On a guitar's head, just behind the nut, an opening gives a key access to the neck's adjusting rod. It needs a neat black lid that a player can take off with a small screwdriver. Measured along the head from the nut's rear face, the opening in the wooden face is 8 mm wide up to 7 mm, then 12 mm wide up to 28 mm. The strings pass over it, the lowest only 3.4 mm above the wood at the nut and rising from there, and nothing may touch them. Tuner washers 14 mm across stand 43 mm along, 18 mm either side of centre. The lid carries no load beyond a knock. Make 1,500 a year.

Height decides the thickness. A 2.2 mm screw has a head 1.8 mm high, so a 1.5 mm plate brings the total to 3.3 mm, just under the 3.4 mm that the strings allow.

The lid is flat black ABS sheet, cut to outline with its holes. A flat piece needs no mould at this volume, and the colour goes right through, so scratches don't show.

It starts 1 mm from the nut and is 38 mm long, in a bell shape: nearly 26 mm wide at the nut, about 17 mm further up, then running to a rounded point between the tuners. It overlaps the 12 mm part of the opening by at least 2.5 mm a side.

Three screws in 2.4 mm holes hold it: two beside the narrow part of the opening, 8.5 mm off centre, and one beyond its end at 34 mm. All three bite into solid wood.

CAD program (FreeCAD, mm):

```python
"""Rod cover."""

import FreeCAD as App
import Part
from FreeCAD import Vector

COVER_T, COVER_HALF, COVER_PEAK = 1.5, [(13, 1, 2), (12, 10, 6), (9, 16, 12), (8.5, 30, 7)], (0, 41, 3)
COVER_SCREWS = [(-8.5, 5.5), (8.5, 5.5), (0, 34)]
CLEAR = {2.2: 2.4, 3: 3.2, 3.5: 4}


def both_sides(half, *middle):
    return [*half, *middle, *[(-x, *rest) for x, *rest in reversed(half)]]


corners = both_sides(COVER_HALF, COVER_PEAK)

outline = Part.makePolygon([Vector(x, y, 0) for x, y, _ in corners + corners[:1]])
cover = Part.Face(outline).extrude(Vector(0, 0, COVER_T))
for x, y, radius in corners:
    middle = Vector(x, y, COVER_T / 2)
    edge = min(cover.Edges, key=lambda e: e.CenterOfMass.distanceToPoint(middle))
    cover = cover.makeFillet(radius, [edge])

for x, y in COVER_SCREWS:
    cover = cover.cut(Part.makeCylinder(CLEAR[2.2] / 2, COVER_T + 2, Vector(x, y, -1)))

result = cover
Part.show(result)
```
